- Protects a thin steel bellows in a vacuum interrupter from hot metal droplets, and seals its moving end to the stem.
- Datum: a shoulder on the copper stem, z = 0, positive away from the contacts. The shoulder is Ø28, the stem above it Ø22.
- Bellows: Ø42 outside, its lower cuff ending at z = 1.3 mm. It must be centred and brazed vacuum-tight there; above the cuff its folds move and mustn't rub.
- A floating shield's rim, Ø61 inside, surrounds this part and needs 7 mm of distance at 85 kV.
- Height: the part rises 13 mm with the stem, under a cap whose inside is at z = 58.7 mm.
- Force: up to 170 N from air and bellows.
- Brazing near 780 °C; 20,000 a year.

One drawn cup can be both seal and screen. It is 0.76 mm 304L, nickel-plated for the filler, with a Ø22.2 hole. Its floor rests on the shoulder over a width of 2.9 mm. The cuff loads the floor at Ø42, 7 mm outside the shoulder's edge, and bends it there: 170 N gives 170 × 7/(π × 28) = 13.5 N·mm per mm of edge, and 6 × 13.5/0.76² = 140 MPa. Annealed 304L yields at 170 MPa or more, so the floor holds, with a margin of 1.2. The sum leaves out the help of the wall, which stiffens the floor's outer edge.

The cup has two diameters because the bellows wants two fits. The foot is restruck to Ø42.1 inside, which centres the cuff, and the cuff's edge rests on the foot's inner corner radius. From 2.8 mm up the wall flares to Ø46 outside, which leaves 1.2 mm around the folds above the flare.

Ø46 also keeps 7.5 mm to the floating shield's rim. The wall is 26 mm high and covers the part of the bellows nearest the arc. At full travel it still ends well below the cap.

The upper rim is left plain. A rolled one would lower the field further, at the price of another operation.

The part in OpenSCAD (millimetres):

```openscad
// Bellows shield.

$fn = 180;
eps = 0.01;

STRUCK_RADIUS = 1.5;
// on the diameter of a turned or sized and of a pierced brazing seat
BRAZE_PLAY = 0.1;
SHEET_PLAY = 0.22;
STEM_D = 22;
BELLOWS_D = 42;
BELLOWS_SHIELD_D = 46;
BELLOWS_SHIELD_H = 26;
BELLOWS_SHIELD_T = 0.76;
CUFF_SEAT_H = 2.8;
FLARE_H = 3;

BEND_STEPS = 16;

// The arc that rounds corner b of the line a-b-c with radius r, shifted by s to the right of the line.
function bend(a, b, c, r, s) =
    let (
        u = (b - a) / norm(b - a),
        v = c - b,
        heading = atan2(u[1], u[0]),
        angle = atan2(cross(u, v), u * v),
        turn = sign(angle),
        centre = b - u * r * tan(abs(angle) / 2) + turn * r * [-u[1], u[0]]
    )
    [for (i = [0 : BEND_STEPS])
        let (q = heading + angle * i / BEND_STEPS)
        centre - (turn * r + s) * [-sin(q), cos(q)]];

// One face of the sheet, at s to the right of its middle line, which starts level and ends upright.
function sheet_side(middle, r, s) =
    let (n = len(middle))
    concat(
        [middle[0] - [0, s]],
        [for (i = [1 : n - 2]) each bend(middle[i - 1], middle[i], middle[i + 1], r, s)],
        [middle[n - 1] + [s, 0]]
    );

function reversed(points) = [for (i = [len(points) - 1 : -1 : 0]) points[i]];

// A round shell of sheet, from its middle line.
module round_sheet(middle, t) {
    rotate_extrude()
        polygon(concat(
            sheet_side(middle, STRUCK_RADIUS * t, t / 2),
            reversed(sheet_side(middle, STRUCK_RADIUS * t, -t / 2))
        ));
}

module flared_cup(d, h, t) {
    seat = (BELLOWS_D + BRAZE_PLAY + t) / 2;
    r = (d - t) / 2;
    round_sheet([[0, t / 2], [seat, t / 2], [seat, CUFF_SEAT_H], [r, CUFF_SEAT_H + FLARE_H], [r, h]], t);
}

d = STEM_D + SHEET_PLAY;

difference() {
    flared_cup(BELLOWS_SHIELD_D, BELLOWS_SHIELD_H, BELLOWS_SHIELD_T);
    translate([0, 0, -eps])
        cylinder(d = d, h = BELLOWS_SHIELD_T + 2 * eps);
}
```
